This part closes the underside of an ionizer bar and holds three twist-in needle cartridges. Depths are measured inward from its outer face, x from mid-length.

- Housing: 30 mm wide, 280 mm long, with a shoulder at depth 8.8. Hooks along both sides have tips 13.3 from the middle plane and a catching face at depth 7. The cover must go on by hand pressure.
- End caps: one ST2.9 tapping screw at each end, on the middle plane at depth 5, reaching 9 mm in.
- Cartridges at x −80, 0 and 80: a round-ended plug 24 x 8 with lugs 29 x 4. It enters 30° clockwise of the bar's line, seen from outside, and turns into line. The lugs' front faces then lie at depth 1.55 and must be held. A flange 35 x 22 covers the opening.
- High-voltage wires at ±7 kV run behind it for 125 mm either side of the middle, up to depth 3.
- 0 to 50 °C, wiped with alcohol. 6,000 a year.

The snap edges and screw ports are the same along the whole length, so the cover is an ABS extrusion, sawn and then milled. ABS also keeps the wires insulated.

The wall is 1.5 mm, just under the lugs' depth of 1.55 mm. Barbs along both edges catch the housing's hooks by 0.7 mm, and the edges stop 0.3 mm short of the shoulder so that the barbs can seat.

Each cartridge opening joins two shapes. A 25 x 20 mm mouth lets the plug swing, and a 31 x 6 mm keyway at 30° lets the lugs in with 1 mm to spare at their tips and sides. In line, each lug tip bears on about 2 mm of cover.

The end screws cut into a 2.3 mm port in a 5.8 mm rib. A slit leaves the port open, so the die needs no closed core. The rib is milled away except for 15 mm at each end, which clears the wires.

CAD program (build123d, mm):

```python
"""Cover.

x runs along the bar from mid-length, y outward and z from the middle plane. The outer face is at y = 52, so a depth is 52 - y.
"""

from build123d import *

LENGTH = 280
WIDTH = 30
CROWN_R = 17
SHOULDER_R = 12
CORNER_R = 4
SEAM_Y = 43.5
HEIGHT, COVER_WALL = 52, 1.5
HOOK_Y = 45
HOOK_TIP = 13.3
BARB = 0.7
COVER_PORT = (47, 0)
PORT_D = 2.3
PORT_SLIT = 1.1
PORT_RIB = 5.8
STATIONS = (-80, 0, 80)
TWIST = 30
MOUTH, KEYWAY = (25, 20), (31, 6)  # openings in the cover
RIB_GAP = 90
DOWN = (Align.CENTER, Align.CENTER, Align.MAX)
CUT = Mode.SUBTRACT


def rect(x0, x1, y0, y1, r=0):
    with BuildSketch() as sketch:
        with Locations(((x0 + x1) / 2, (y0 + y1) / 2)):
            RectangleRounded(x1 - x0, y1 - y0, r) if r else Rectangle(x1 - x0, y1 - y0)
    return sketch.sketch


def band(x0, x1, width, r=0):
    return rect(x0, x1, -width / 2, width / 2, r)


def outline(inset=0):
    """The bar's section: round crown, flat sides, rounded underside."""
    with BuildSketch() as sketch:
        with Locations((HEIGHT, 0)):
            SlotOverall(2 * (HEIGHT - inset), 2 * (CROWN_R - inset))
        add(band(-1, HEIGHT - inset, WIDTH - 2 * inset), mode=Mode.INTERSECT)
        fillet(sketch.vertices().group_by(Axis.X)[0], SHOULDER_R - inset)
        fillet(sketch.vertices().group_by(Axis.X)[-1], CORNER_R - inset)
    return sketch.sketch


def polygon(*points):
    with BuildSketch() as sketch:
        with BuildLine():
            Polyline(*points, close=True)
        make_face()
    return sketch.sketch


def cover_section():
    inner, barb = WIDTH / 2 - COVER_WALL, HOOK_TIP - BARB
    with BuildSketch() as section:
        add(outline())
        add(outline(COVER_WALL), mode=CUT)
        add(polygon((SEAM_Y, inner), (HOOK_Y - 0.4, barb), (HOOK_Y, barb), (HOOK_Y, inner)))
        add(band(COVER_PORT[0], HEIGHT, 2 * COVER_WALL))
        with Locations(COVER_PORT):
            Circle(PORT_RIB / 2)
            Circle(PORT_D / 2, mode=CUT)
        add(band(SEAM_Y, COVER_PORT[0], PORT_SLIT), mode=CUT)
        add(rect(SEAM_Y, HEIGHT, 0, WIDTH), mode=Mode.INTERSECT)
        mirror(about=Plane.XZ)
    return section.sketch


with BuildPart() as cover:
    with BuildSketch(Plane.YZ):
        add(cover_section())
    extrude(amount=LENGTH / 2, both=True)
    faces = [Plane((x, HEIGHT, 0), (1, 0, 0), (0, 1, 0)) for x in STATIONS]
    with Locations(*[face.offset(-COVER_WALL) for face in faces]):  # the screw rib stays at the ends only, clear of the wires
        Box(RIB_GAP, PORT_RIB + 1, HEIGHT - SEAM_Y, align=DOWN, mode=CUT)
    with BuildSketch(*faces):
        SlotOverall(*MOUTH)
        SlotOverall(*KEYWAY, rotation=-TWIST)
    extrude(amount=-COVER_WALL, mode=CUT)

result = cover.part
```
